Each of the three big joints in our robot arm has two encoders and a drive board behind its brake. We need the part that holds them, 900 a year.

It rests on four M4 standoffs on a 118 circle, at 45° to the axes. Call that plane zero. A cable tube turns in the middle, in a 30 × 42 × 7 bearing that starts at zero and slides in its seat. One encoder ring, 52 across, runs from 7 to 1 below zero; another starts 9 above. Each has a reader 24 wide and 12 deep, 0.5 off the ring, on two M3 screws 17 apart: the lower at +y, the upper at −y.

The round board, 132 across, sits on spacers 10 above the part. A soft pad 70 × 11, centred at x = −33 and lying along y, brings down 18 W. Cables must pass on all four sides. The part drops in through a 137 mm opening.

One disc can serve both encoders: one reader hangs under it, the other stands on top, and the tube's bearing sits between them. That way the upper reading gap is set straight from the bearing's bore.

The upper ring starts at 9, so the disc is 8.5 thick and the ring clears it by 0.5. That also covers the 7 mm bearing, which slides in a 42.02 bore.

It's turned from 6061 at 132 across, the board's size, and passes the 137 opening. Aluminium also spreads the board's 18 W and leads it to the standoffs.

The cables get four round notches of 53, on the axes. They reach in to a radius of 40. The readers end at 38.5 and the heat pad at 38.5 too, so both keep full support. Between the notches, four arms are left at 45°, with the 4.5 mm holes for the standoffs.

The model, in CadQuery:

```python
"""Large encoder plate."""

import math
import cadquery as cq

CLEAR = {3: 3.4, 4: 4.5, 5: 5.5, 6: 6.6, 8: 9, 10: 11, 12: 13.5, 16: 17.5}  # clearance holes, ISO 273
SEAT = 0.02
LEAD = 0.5  # lead-in chamfer
READER = dict(deep=12, screws=17, gap=0.5)  # it reads across 0.1 to 1
POST_ANGLE = 45  # of the first of four posts under encoder plate and board
BIG = dict(ring_d=52, tube_bearing=(30, 42, 7), post_pcd=118, post_m=4, carrier_t=8.5, board_d=132)


def polar(pcd, n, start=0.0):
    """Points evenly spaced round a circle."""
    return [(pcd / 2 * math.cos(a), pcd / 2 * math.sin(a)) for a in (math.radians(start + 360 * k / n) for k in range(n))]


def post_points(rear):
    return polar(rear["post_pcd"], 4, POST_ANGLE)


def reader_points(rear, side):
    """Screws of the motor's reader (side 1) and of the output's (side -1)."""
    return [(x * READER["screws"] / 2, side * (rear["ring_d"] / 2 + READER["gap"] + READER["deep"] / 2)) for x in (-1, 1)]


def scallops(r):
    """Four round notches in an encoder plate, for the cables: their centres and diameter."""
    d, inner = 0.45 * r["post_pcd"], r["ring_d"] / 2 + READER["deep"] + 2
    return polar(2 * inner + d, 4), d


r = BIG

outer, (centres, notch) = r["tube_bearing"][1] + SEAT, scallops(r)
plate = (
    cq.Workplane("XY")
    .circle(r["board_d"] / 2)
    .circle(outer / 2)
    .extrude(r["carrier_t"])
    .faces("|Z")
    .edges()
    .chamfer(LEAD)
    .faces(">Z")
    .workplane(origin=(0, 0, 0))
    .pushPoints(centres)
    .hole(notch)
    .pushPoints(post_points(r))
    .hole(CLEAR[r["post_m"]])
    .pushPoints(reader_points(r, 1) + reader_points(r, -1))
    .hole(3)
)

result = plate
```
